- Turns a thin ball bearing oval, and with it the flexible gear of a small reducer.
- Datum: z along the shaft from the plane of the balls, positive away from the motor.
- Bearing's inner race: ground round, 25.385 mm bore, 0.75 wall, 6 wide, centred on z 0. It is pressed on.
- The gear's wall must rise 0.175 mm at two opposite places; 0.01 mm of ball play and 0.01 of fit a side are lost on the way.
- Ball cage: slides in from −z; its flat back lies at z −3.0, from 28.7 to 30.7 mm diameter. Nothing else keeps it in.
- Outer race: 32.5 mm bore, moving in by 0.2 a side.
- Shaft: 8 mm, 3 × 3 key to DIN 6885, true within 0.01; a shoulder at z −8.5 and an end screw hold the part.
- Room: 20 mm across beyond z 3.5, up to z 13.
- 3,000 rpm; 0.54 N m at worst. 12,000 a year.

The lobes need 0.175 + 0.01 + 0.01 = 0.195 mm over the mean circle. That circle is 25.4 mm, and the oval is exactly as long round, so the race bends without stretching further. Its grip is the 0.015 mm difference in diameter, about 120 MPa of hoop stress.

The shaft is true enough for a rigid fit, so hub and cam are one piece of C45: turned, reamed to 8 mm, the oval milled about the bore, and the keyway broached through, on the long axis. The 14 mm hub leaves 1.4 mm at the keyway's corners. It is 18 mm long, from z −8.5 to 9.5, with the bore widened to 9.2 mm at its front end.

Behind the seat a 27.2 mm shoulder stops the race. Next comes a flange, 31.2 mm across, which covers the whole back of the cage at 0.3 mm distance. It still clears the outer race's bore where that moves in. The part is pressed in from the rear, hub first.

The part in build123d (millimetres):

```python
"""Cam."""

from math import cos, radians, sin
from build123d import *

EDGE = 0.3  # edge break and lead-in
MODULE = 0.175
CAM_D = 25.4
RACE_W = 6.0
RACE_PLAY = 0.02  # outer race in the flexspline's bore
BALL_PLAY = 0.01
LOBE = MODULE + BALL_PLAY + RACE_PLAY / 2  # height of the cam's lobes over its mean circle
HUB_D, HUB_H, HUB_EDGE, HUB_FILLET = 14.0, 6.5, 0.5, 0.5
BOSS_H = 5.5
HUB_FRONT, HUB_REAR = RACE_W / 2 + HUB_H, -RACE_W / 2 - BOSS_H
SHOULDER_D, SHOULDER_H = 27.2, 0.3  # stop for the inner race
FLANGE_D, FLANGE_T, FLANGE_EDGE = 31.2, 0.8, 0.2  # keeps the cage in, and covers all of its back
SHAFT_D, KEY_W, KEY_TOP = 8.0, 3.0, 5.4  # motor shaft 8 H7, key DIN 6885 3 x 3
MOUTH_D, MOUTH_L = 9.2, 1.6


def band(d0, d1, z0, z1, mode=Mode.ADD):
    """A rectangle of a half section, between two diameters and two heights."""
    return Polygon((d0 / 2, z0), (d1 / 2, z0), (d1 / 2, z1), (d0 / 2, z1), align=None, mode=mode)


def corners(section, *places):
    """The corners of a half section at the given (diameter, height)."""
    return [section.vertices().sort_by_distance((d / 2, z, 0))[0] for d, z in places]


def cam_point(angle):
    """The point of the cam's oval whose normal lies at that angle from the long axis. The oval is as long round as its mean circle."""
    a = radians(angle)
    out, along = CAM_D / 2 + LOBE * cos(2 * a), -2 * LOBE * sin(2 * a)
    return out * cos(a) - along * sin(a), out * sin(a) + along * cos(a)


face, flange = RACE_W / 2, -RACE_W / 2 - SHOULDER_H
with BuildPart() as cam:
    with BuildSketch(Plane.XZ) as section:
        band(SHAFT_D, HUB_D, HUB_REAR, HUB_FRONT)
        band(SHAFT_D, SHOULDER_D, flange, face)
        band(SHAFT_D, FLANGE_D, flange - FLANGE_T, flange)
        fillet(corners(section, (HUB_D, face), (HUB_D, flange - FLANGE_T)), HUB_FILLET)
        chamfer(corners(section, (HUB_D, HUB_FRONT), (HUB_D, HUB_REAR)), HUB_EDGE)
        chamfer(corners(section, (SHAFT_D, HUB_REAR)), EDGE)
        chamfer(corners(section, (FLANGE_D, flange), (FLANGE_D, flange - FLANGE_T)), FLANGE_EDGE)
        chamfer(corners(section, (SHOULDER_D, face)), (SHOULDER_D - CAM_D) / 2 + EDGE)
        Polygon((SHAFT_D / 2, HUB_FRONT - MOUTH_L), (MOUTH_D / 2, HUB_FRONT), (SHAFT_D / 2, HUB_FRONT), align=None, mode=Mode.SUBTRACT)
    revolve(axis=Axis.Z)
    # The oval seat
    with BuildSketch(Plane.XY.offset(-face)):
        with BuildLine():
            Spline(*[cam_point(a) for a in range(0, 360, 10)], periodic=True)
        oval = make_face(mode=Mode.PRIVATE)
        Circle(FLANGE_D / 2)
        add(oval, mode=Mode.SUBTRACT)
    extrude(amount=RACE_W, mode=Mode.SUBTRACT)
    # Keyway, on the long axis
    with BuildSketch(Plane.XY.offset(HUB_REAR)):
        Rectangle(KEY_TOP, KEY_W, align=(Align.MIN, Align.CENTER))
    extrude(amount=HUB_FRONT - HUB_REAR, mode=Mode.SUBTRACT)

result = cam.part
```
